When a hot air gun is parked, its jet of up to 400 °C blows into this part, which must keep it off the bench and off people's hands. It is carried by a steel tab, 25 mm wide and 27.5 high, whose rear face leans 43° back from upright. Measured from the upper edge of that face, the 4.4 mm jet's mouth lies 65 to 72 mm out square to the face and 7 to 15 mm up along it, and blows 1 to 7° downwards from the square. The station's wall is 39.5 mm to one side of the jet's axis and the bench 106 mm below the edge. Somebody may lean on any point of it with 30 N; the yearly need is 3,000.

The jet has to end inside something, so I make an open box round its mouth: 55 wide, 50 high and 28 deep. The mouth sits 10 to 18 mm inside the rim, and the back wall is at least 8 mm further on. The box's middle lies 9 mm above the tab's edge, in line with a jet that starts 7 to 15 mm up and dips a little. Its near side clears the station's wall by 12 mm.

It is bare stainless 430, as paint would burn. One 2 mm blank is laser cut and folded; the walls only meet at the corners, since hot air needs no tight seam.

The lower wall runs on as an arm, 25 mm wide like the tab, and turns up to lie flat on it for spot welding. With 30 N on the far edge, 93 mm from the arm's bend, I get 30 x 93/16.7 mm³ = 167 MPa, below the yield of about 260.

CAD program (CadQuery, mm):

```python
"""Tray. The origin lies on the tab's rear face, mid-width and 5 mm below its upper edge; y points out square to the face, z up along it."""

import cadquery as cq

PLATE = 2
TAB_W, TAB_H, TAB_WELD_Z = 25, 27.5, 22.5  # the tray's arm is spot welded behind the tab
TRAY_W, TRAY_H, TRAY_D, TRAY_REACH, TRAY_DROP = 55, 50, 28, 82.5, 11

m = PLATE / 2
low, high, mouth, x = m - TRAY_DROP, TRAY_H - TRAY_DROP - m, TRAY_REACH - TRAY_D, TRAY_W / 2 - m
centred = (True, False, True)

# bends have an inside radius of PLATE
floor_and_top = (
    cq.Workplane("XY")
    .box(TRAY_W - 4 * PLATE, TRAY_D, TRAY_H, centered=centred)
    .edges("|X and >Y")
    .fillet(2 * PLATE)
    .cut(
        cq.Workplane("XY")
        .box(TRAY_W, TRAY_D - PLATE, TRAY_H - 2 * PLATE, centered=centred)
        .edges("|X and >Y")
        .fillet(PLATE)
    )
)
sides = (
    cq.Workplane("XY")
    .box(TRAY_W, TRAY_D, TRAY_H - 4 * PLATE, centered=centred)
    .edges("|Z and >Y")
    .fillet(2 * PLATE)
    .cut(
        cq.Workplane("XY")
        .box(TRAY_W - 2 * PLATE, TRAY_D - PLATE, TRAY_H, centered=centred)
        .edges("|Z and >Y")
        .fillet(PLATE)
    )
)
tray = floor_and_top.union(sides).translate((0, mouth, (low + high) / 2))

for s, z in ((-1, low), (1, high)):  # the walls reach into the corners
    tray = tray.union(
        cq.Workplane("XY", origin=(0, mouth, z))
        .box(TRAY_W - 2 * PLATE - 1.2, TRAY_D - 2 * PLATE, PLATE, centered=centred)
    ).union(
        cq.Workplane("XY", origin=(s * x, mouth, (low + high) / 2))
        .box(PLATE, TRAY_D - 2 * PLATE, TRAY_H, centered=centred)
    )

# arm to the tab
arm = (
    cq.Workplane("YZ")
    .polyline([
        (mouth, low - m),
        (0, low - m),
        (0, TAB_H - TAB_WELD_Z),
        (PLATE, TAB_H - TAB_WELD_Z),
        (PLATE, low + m),
        (mouth, low + m),
    ])
    .close()
    .extrude(TAB_W / 2, both=True)
    .edges(cq.selectors.NearestToPointSelector((0, PLATE, low + m)))
    .fillet(PLATE)
    .edges("|X and <Y and <Z")
    .fillet(2 * PLATE)
)

result = tray.union(arm)
```
